An operator's control for a milling machine in a dusty hall needs a housing that stands on one swivel below it. From the middle of its underside, the front takes a control 360 x 284 mm and 70 mm deep, centred 30 mm right and 514 mm up, and a key panel 360 x 300 mm and 50 mm deep, centred 30 mm right and 200 mm up, each with M4 screws 8 mm in from its corners and a body behind the front that is 36 mm smaller each way; the swivel's 110 mm flange has four M6 screws on an 82 mm circle with the cable through its centre; they pass through the underside into a tapped steel floor plate, 466 x 140 x 6.35 mm, which is welded inside to the underside and both sides and holds the cable's gland; and a signal tower is fixed on the left, 530 mm up, with two M4 screws 44 mm apart and a cable between them. A sealed back is held by M4 screws through the sides, 16 mm from the rear, 75 and 635 mm up; together the units weigh about 8 kg, and 20 housings are built a year.

At this volume a folded box beats any moulding. One 1.9 mm DC01 blank makes the front and four sides, 470 x 710 x 200 mm, and its four corners are welded shut against dust. Only the back comes off. Sides that ended level with the bends would leave a 2.8 mm gap along each corner, too wide to weld in 1.9 mm sheet. Behind the bends, each side therefore runs 1.8 mm further at both ends, which leaves 0.3 mm between the inner edges. Where the bends meet at each front corner, a hole under 3 mm across remains, and is filled with weld.

The depth leaves nearly 130 mm behind the control for plugs and cable bends, and the swivel's flange fits on the underside. The 1.9 mm sheet there would bend if it carried the housing alone, so the swivel's screws pass through it in 6.6 mm holes and pull on the floor plate, which spreads the load to the sides.

Each front opening is 32 mm smaller than its unit. That leaves a 16 mm rim for the unit to close against, with M4 clinch nuts in it, because the sheet is too thin to tap. The tower gets the same nuts, with a 12 mm cable hole between them. A 30 mm hole in the underside passes the main cable through the swivel, so it doesn't hang outside.

The part in CadQuery (millimetres):

```python
"""Pendant case."""

import cadquery as cq

SHEET = 1.9  # sheet gauge
BEND_R = 2  # inside bend radius
CLEAR = {3: 3.4, 4: 4.5, 5: 5.5, 6: 6.6, 8: 9, 10: 11, 12: 13.5, 16: 17.5}  # ISO 273 medium
CLINCH = {4: (5.4, 7.9, 2), 6: (8.7, 11, 4)}  # hole, body, height
PENDANT = (470, 200, 710)
SEAM = 0.2  # each way between the sides' inner edges at a corner, for the weld
UNIT_X = 30
UNIT_W = 360
CONTROL_Z, CONTROL_H, PANEL_Z, PANEL_H = 514, 284, 200, 300
TOWER_Z = 530

# Its four corners are welded shut against dust; the beads are left out
width, depth, height = PENDANT
bend = BEND_R + SHEET

# The front with its left and right flanges
upright = (
    cq.Workplane("XY")
    .box(width, depth, height - 2 * bend)
    .edges("|Z and <Y")
    .fillet(bend)
    .cut(
        cq.Workplane("XY")
        .box(width - 2 * SHEET, depth, height - 2 * bend)
        .edges("|Z and <Y")
        .fillet(BEND_R)
        .translate((0, SHEET, 0))
    )
)

# The front with its bottom and top flanges
across = (
    cq.Workplane("XY")
    .box(width - 2 * bend, depth, height)
    .edges("|X and <Y")
    .fillet(bend)
    .cut(
        cq.Workplane("XY")
        .box(width - 2 * bend, depth, height - 2 * SHEET)
        .edges("|X and <Y")
        .fillet(BEND_R)
        .translate((0, SHEET, 0))
    )
)
case = upright.union(across).translate((0, 0, height / 2))

# behind the bends, the sides run on to the corners
behind = cq.Workplane("XZ", origin=(0, bend - depth / 2, height / 2))
case = case.union(
    behind.rarray(1, height - SHEET, 1, 2)
    .rect(width - 2 * (SHEET + SEAM), SHEET)
    .extrude(bend - depth)
)
case = case.union(
    behind.rarray(width - SHEET, 1, 2, 1)
    .rect(SHEET, height - 2 * (SHEET + SEAM))
    .extrude(bend - depth)
)

# Openings and screws of the two units on the front
for z, high in ((CONTROL_Z, CONTROL_H), (PANEL_Z, PANEL_H)):
    unit = cq.Workplane("XZ", origin=(UNIT_X, -depth / 2, z))
    case = case.cut(unit.rect(UNIT_W - 32, high - 32).extrude(-SHEET).edges("|Y").fillet(3))
    case = case.cut(
        unit.rarray(UNIT_W - 16, high - 16, 2, 2).circle(CLINCH[4][0] / 2).extrude(-SHEET)
    )

# Pivot screws and cable hole in the bottom
bottom = cq.Workplane("XY")
case = case.cut(bottom.polarArray(82 / 2, 45, 360, 4).circle(CLEAR[6] / 2).extrude(SHEET))
case = case.cut(bottom.circle(30 / 2).extrude(SHEET))

# Back screws, through both sides
case = case.cut(
    cq.Workplane("YZ", origin=(0, depth / 2 - 16, height / 2))
    .rarray(1, 560, 1, 2)
    .circle(5 / 2)
    .extrude(width / 2, both=True)
)

# Tower screws and cable hole in the left side
tower = cq.Workplane("YZ", origin=(-width / 2, 0, TOWER_Z))
case = case.cut(tower.rarray(44, 1, 2, 1).circle(CLINCH[4][0] / 2).extrude(SHEET))
case = case.cut(tower.circle(12 / 2).extrude(SHEET))

result = case
```
